A worktop food machine stands on four rubber feet, and each needs a seat inside a corner of its hollow base, a 2 mm stainless pressing with an inside corner radius of 4 mm. Measured from the two inner walls of that corner, the foot's axis lies 21 mm from each; the foot has a shoulder 24 mm across, level with the base's lower edge, and a 9 mm neck with a 10.6 mm barb that is pushed in from below, its neck length being free to suit the seat. Allow for 300 N on one foot when the loaded machine rocks, and for daily washing; 12,000 seats are needed a year.

The foot needs a flat ledge with a hole, tied to both walls of the corner. I use a triangular gusset of 2 mm 304, the same steel and thickness as the base, so it welds easily and does not rust.

At 12,000 a year a compound die pays: it pierces the 9 mm hole and blanks the outline in one stroke. The edges along the walls reach 60 mm from the corner. If each wall takes half of 300 N at a lever of 21 mm, the 54 mm straight edge sees 150 × 21 / (54 × 2² / 6) = 88 MPa.

The nose is cut off at 45°, 6 mm back along each wall, and so stays clear of the base's rounded corner. The long free edge passes 19.8 mm from the hole's centre, which leaves the whole 24 mm shoulder supported. All outline corners have a 1 mm radius.

The part in FreeCAD (millimetres):

```python
"""Corner plate.

The origin is on the foot's axis, in the underside, which lies level with the base's lower edge;
the corner's inner walls are at x = 21 and y = 21.
"""

import FreeCAD as App
import Part
from FreeCAD import Vector

BASE = 300
BASE_T = 2
BASE_CORNER = 6  # the base's outside corner radius; the nose is cut back by as much
FOOT_AT = 127
FOOT_NECK = 9
CORNER_PLATE = 60


def corner_outline():
    edge = BASE / 2 - BASE_T - FOOT_AT
    nose, tail = edge - BASE_CORNER, edge - CORNER_PLATE
    return [(edge, tail), (edge, nose), (nose, edge), (tail, edge), (tail, edge - 10), (edge - 10, tail)]


# Gusset welded into a corner of the skirt to take a foot
points = [Vector(x, y, 0) for x, y in corner_outline()]
outline = Part.makePolygon(points + points[:1])
plate = Part.Face(outline).extrude(Vector(0, 0, BASE_T))
corners = [e for e in plate.Edges if e.BoundBox.ZLength > BASE_T / 2]
plate = plate.makeFillet(1, corners)
plate = plate.cut(Part.makeCylinder(FOOT_NECK / 2, BASE_T + 2, Vector(0, 0, -1)))

result = plate
Part.show(result)
```
